Design the main body of a vacuum distillation adapter, 3,000 a year. It leads distillate from a condenser to a flask, in plain view, while a pump draws gas from the flask through a side port.

Datum: the flask's vertical axis, at the wide end of its joint.

- Flask: ground socket NS 29/32, from 0 down to -32. A clip grips just above 0.
- Condenser: ground cone NS 29/32, falling 15° toward the flask. The mouth that receives it is centred 74.4 mm to the left and 83.2 mm up, and takes a clip.
- Port: horizontal, to the right, 31 mm up, with a flat end at 40.5 mm. It takes a GL 14 cap (pitch 2.5) that engages back to 31.75 mm, a gasket 11 mm across with a 7.5 mm bore that seals on the flat end, and a spigot 8.1 mm across, 4.8 mm deep.

Drops must leave 10 mm or more below the joint, through at least 8 mm clear; gas needs 3 mm. Loads: full vacuum, and 10 N down at 66.7 mm right. Expect water, ethanol, acetone and steam at 121 °C.

Visible flow, solvents and steam call for borosilicate glass 3.3, worked from tube on a glass lathe, annealed, then ground on both tapers.

A drip tube, 12 mm outside and 9 mm inside, hangs from a ring seal in the neck. It carries the liquid 13.5 mm past the cone, to a tip cut at 25° so that drops leave at one point. Gas rises round it through a gap of at least 4.7 mm to the port, which opens below the seal.

The horn narrows from 32 to 16.6 mm as it bends, and its floor keeps falling. Behind the socket's ground zone the bore widens to 28.4 mm, so the wheel can run out. A 36 mm bead and the step from cone to 26 mm jacket take the clips.

The arm is 12 by 8.5 mm. The 10 N load gives 10 × 43.7 / 127 = 3.4 MPa where its plain part begins. Toward the jacket it widens to 13.5 mm, with R5 at the seal, because that corner is the weak place.

The part in build123d (millimetres):

```python
"""Glass body.

Heights in the code are above the drip tip, which is 47 mm below the brief's datum on the same axis.
The finished part is moved: its origin is the centre of the condenser socket's mouth, and z runs in along the socket's axis.
"""

from math import cos, radians, sin
from build123d import *

NS_D, NS_LENGTH, NS_TAPER = 29.2, 32, 1 / 10
WALL, POLISH = 1.8, 0.5  # fire-polished rims have this radius
CONE_END, CONE_NOSE, CONE_STEP = 13.5, 1.5, 1.5  # a round nose below the ground zone, a step for the clip above it
CONE_WALL = 2.2
JACKET_D, SHOULDER_Z = 26, 84.5
NECK_D, NECK_Z = 16.6, 90
SEAL_Z, SEAL_BLEND = 85.5, 1.2  # underside of the ring seal
DRIP_D, DRIP_WALL, TIP_ANGLE = 12, 1.5, 25
LEG_ANGLE, LEG_Z, LEG_REACH = 105, 110.3, 77  # the socket's axis meets the cone's at LEG_Z, LEG_REACH behind its mouth
BEAD_D, BEAD_WIDTH = 36, 5
HORN_D, HORN_FLARE, HORN_START = 32, 2.5, 44  # the tube flares behind the socket and bends from HORN_START on
HORN = [(-27.5, 117.3, 31.2, 18), (-16.5, 111.3, 25.3, 30), (-7, 103.5, 19.4, 49), (-1.6, 96, 17, 73)]  # x, z, diameter, slope
ARM_Z, ARM_D = 78, 12
ARM_ROOT_D, ARM_FLARE = 13.5, 10  # the arm widens to the jacket over this length
ARM_BLEND = 5  # its seal is blown round, outside and inside
ARM_END, ARM_BORE = 40.5, 8.5
GL_D, GL_PITCH = 14, 2.5
GL_TURNS, GL_LEAD_IN = 3.5, 1.2  # turns from the seat until the cap is free
GL_SPARE_TURNS = 0.5  # left on the neck, so that the gasket stops the cap and the thread's end does not
NS_WIDE = NS_D / 2
NS_NARROW = NS_WIDE - NS_LENGTH * NS_TAPER / 2
NOSE_R = NS_NARROW - CONE_NOSE * NS_TAPER / 2
CONE_TOP = CONE_END + CONE_NOSE + NS_LENGTH
SLOPE = LEG_ANGLE - 90
CAP_THREAD_X = ARM_END - GL_TURNS * GL_PITCH
ARM_THREAD_X = CAP_THREAD_X - GL_SPARE_TURNS * GL_PITCH


def falling(x, z, slope):
    """A plane at (x, 0, z) whose normal points toward +x and falls by slope."""
    return Plane((x, 0, z), x_dir=(0, 1, 0), z_dir=(cos(radians(slope)), 0, -sin(radians(slope))))


SOCKET = falling(0, LEG_Z, SLOPE).offset(-LEG_REACH)
JACKET, ARM = Plane.XY.rotated((0, 0, 180)), falling(0, ARM_Z, 0)
TIP = Plane((1.2 * POLISH - DRIP_D / 2, 0, 0)).rotated((0, -TIP_ANGLE, 0))


def turned(profile, on=Plane.XY):
    """The solid of a closed profile of (r, z) or (r, z, corner radius) about the plane's normal."""
    with BuildPart() as solid:
        with BuildSketch(Plane.XZ) as section:
            Polygon(*[p[:2] for p in profile], align=None)
            for r, z, radius in (p for p in profile if len(p) == 3):
                fillet(section.vertices().sort_by_distance((r, z, 0))[0], radius)
        revolve(axis=Axis.Z)
    return on.location * solid.part


def filled(profile):
    """The profile closed along the axis."""
    return [(0, profile[0][1]), *profile, (0, profile[-1][1])]


def mouth(r, z):
    """The start of a bore's profile at a fire-polished rim."""
    return [(r + 2 * POLISH, z - 1), (r + 2 * POLISH, z), (r, z, POLISH)]


def jacket_profiles(stock=0):
    """Outside and room of cone and jacket; stock is left on the taper for grinding."""
    r, neck, wide = JACKET_D / 2, NECK_D / 2, NS_WIDE + stock
    outside = [(NOSE_R + stock, CONE_END, 1.2), (wide, CONE_TOP), (wide, CONE_TOP + CONE_STEP / 2, 0.6), (r, CONE_TOP + CONE_STEP, WALL),
               (r, SHOULDER_Z, 4), (neck, NECK_Z - 2, 3), (neck, NECK_Z)]
    room = [*mouth(NOSE_R - CONE_WALL, CONE_END), (NS_WIDE - CONE_WALL, CONE_TOP - 2, 3), (r - WALL, CONE_TOP + 0.5, 3),
            (r - WALL, SHOULDER_Z - 1, 2.2), (neck + 0.2, SEAL_Z, 1.5)]
    return outside, room


def socket_profiles(stock=0):
    """Outside and bore of the socket, from its beaded mouth to the horn; stock is left in the taper for grinding."""
    bead, r, flare = BEAD_D / 2, HORN_D / 2, NS_LENGTH + HORN_FLARE
    outside = [(bead, 0, 2), (bead, BEAD_WIDTH, 1.4), (NS_WIDE + WALL - BEAD_WIDTH * NS_TAPER / 2, BEAD_WIDTH + 0.5, 0.8),
               (NS_NARROW + WALL, NS_LENGTH, 3), (r, flare, 4), (r, HORN_START)]
    bore = [*mouth(NS_WIDE - stock, 0), (NS_NARROW - stock, NS_LENGTH), (r - WALL, flare + 0.5, 3), (r - WALL, HORN_START)]
    return outside, bore


def arm_profiles():
    """Outside and bore of the side arm with its GL 14 neck and fire-polished rim, from within the jacket outward."""
    r, crest, bore = ARM_D / 2, GL_D / 2, ARM_BORE / 2
    start, plain, slope = DRIP_D / 2 + 1, JACKET_D / 2 + ARM_FLARE, (ARM_ROOT_D - ARM_D) / 2 / ARM_FLARE
    outside = [(r + slope * (plain - start), start), (r, plain, 20), (r, ARM_THREAD_X - GL_LEAD_IN, WALL),
               (crest, ARM_THREAD_X), (crest, ARM_END - GL_LEAD_IN), (r + 0.2, ARM_END, POLISH)]
    return outside, [(bore, start), (bore, ARM_END, POLISH), (bore + 2 * POLISH, ARM_END), (bore + 2 * POLISH, ARM_END + 1)]


def funnel_profile():
    """The way through the ring seal, from the drip tube's bore up to the neck, with no ledge to hold liquid."""
    bore, neck = DRIP_D / 2 - DRIP_WALL, NECK_D / 2 - WALL
    return [(bore, -1), (bore, SEAL_Z, 4), (neck, NECK_Z - 1, 2), (neck, NECK_Z)]


def horn(wall=0):
    """The drawn-down bend from socket to neck, or with wall the room in it."""
    sections = [(SOCKET.offset(HORN_START), HORN_D), *[(falling(x, z, slope), d) for x, z, d, slope in HORN], (falling(0, NECK_Z, 90), NECK_D)]
    with BuildPart() as solid:
        for plane, d in sections:
            with BuildSketch(plane):
                Circle(d / 2 - wall)
        loft()
    return solid.part


jacket, gap = jacket_profiles()
socket, socket_bore = socket_profiles()
arm, arm_bore = arm_profiles()
drip = DRIP_D / 2
with BuildPart() as gas_path:
    # the gap round the drip tube, closed above by the ring seal, and the side arm's bore with its round throat
    add(turned([*gap, (drip, SEAL_Z, SEAL_BLEND), (drip, CONE_END - 1)]))
    add(turned(filled(arm_bore), ARM))
    fillet(gas_path.edges().filter_by(GeomType.BSPLINE), ARM_BLEND)
with BuildPart() as body:
    # jacket with its cone, side arm, horn and socket
    add(turned(filled(jacket), JACKET))
    add(turned(filled(arm), ARM))
    fillet(body.edges().filter_by(GeomType.BSPLINE), ARM_BLEND)
    add(horn())
    add(turned(filled(socket), SOCKET))
    add(gas_path.part, mode=Mode.SUBTRACT)
    # the drip tube's slanted tip
    with BuildSketch(Plane.XY.offset(CONE_END)):
        Circle(drip)
    extrude(amount=-CONE_END - 1)
    split(bisect_by=TIP)
    # liquid path: socket, horn, funnel and drip tube
    add(turned(filled(socket_bore), SOCKET), mode=Mode.SUBTRACT)
    add(horn(WALL), mode=Mode.SUBTRACT)
    add(turned(filled(funnel_profile())), mode=Mode.SUBTRACT)
    fillet(body.faces().sort_by(Axis.Z)[0].edges(), POLISH)

result = Part([SOCKET.location.inverse() * body.part.solid()])
```
